This disc turns with a motor shaft and is squeezed between two flat steel plates when the power is off.

Requirements:
- Hold at least 4 N m with a clamping force of 270 N.
- Slide on a steel hub 27 mm square with 3 mm corner radii, 10 mm long. The hub begins 0.8 mm behind the disc's front face, the one toward the moving plate. Rock on the hub must stay under 0.5°.
- The front plate has an 18 mm bore, the rear plate a 38 mm bore. Both cover the disc out to its rim.
- Three fixed pins, 5.5 mm in diameter, stand outside it at 30.3 mm from the axis.
- The thickness sets the magnet's 0.2 mm air gap, so it must be held closely. The pins are cut to suit the nominal thickness.
- Runs dry at up to 3,000 rpm when released; 10,000 a year.

Torque for a given force grows with friction and radius. The whole disc is pressed from friction-grade bakelite, specified at 0.35 or more, so no lining has to be bonded to a carrier.

The pins leave a radius of 27.55 mm, and the disc takes 27 mm. Only a band from 44 to 54 mm diameter rubs, at a mean radius of 24.5 mm: 2 × 0.35 × 270 × 0.0245 = 4.6 N m. A band starting at 38 mm would work at about 23 mm and give 4.3 N m. The pressure is 270 / 770 = 0.35 MPa.

The disc is 5 mm thick at the band. Inside it the web is set back 1 mm in front and 0.3 mm behind. The hub starts at 0.8 mm, so all 3.7 mm of web bears on it.

The square hole is 27.08 mm, which gives 0.44° of rock. Pressing alone would hold neither hole nor thickness closely enough, so the hole is milled and the faces are turned.

The part in FreeCAD (millimetres):

```python
"""Friction disc."""

import math

import FreeCAD as App
import Part
from FreeCAD import Vector

MOULD_DRAFT = 1
DISC_T = 5
DISC_D, LINING_BORE, DISC_RELIEF, DISC_PLAY, DISC_CORNER_R = 54, 44, (1, 0.3), 0.08, 2.8
HUB_SQUARE = 27


def lean(depth, angle):
    return depth * math.tan(math.radians(angle))


rim, face, front, back = DISC_D / 2, LINING_BORE / 2, DISC_RELIEF[0], DISC_T - DISC_RELIEF[1]

disc = Part.makeCone(rim, rim - lean(DISC_T, MOULD_DRAFT), DISC_T)
disc = disc.cut(Part.makeCone(face, face - front, front))
disc = disc.cut(Part.makeCone(face - DISC_RELIEF[1], face, DISC_RELIEF[1], Vector(0, 0, back)))

side = HUB_SQUARE + DISC_PLAY
square = Part.makeBox(side, side, DISC_T, Vector(-side / 2, -side / 2, 0))
corners = [e for e in square.Edges if e.BoundBox.ZLength > DISC_T / 2]
disc = disc.cut(square.makeFillet(DISC_CORNER_R, corners))

result = disc
Part.show(result)
```
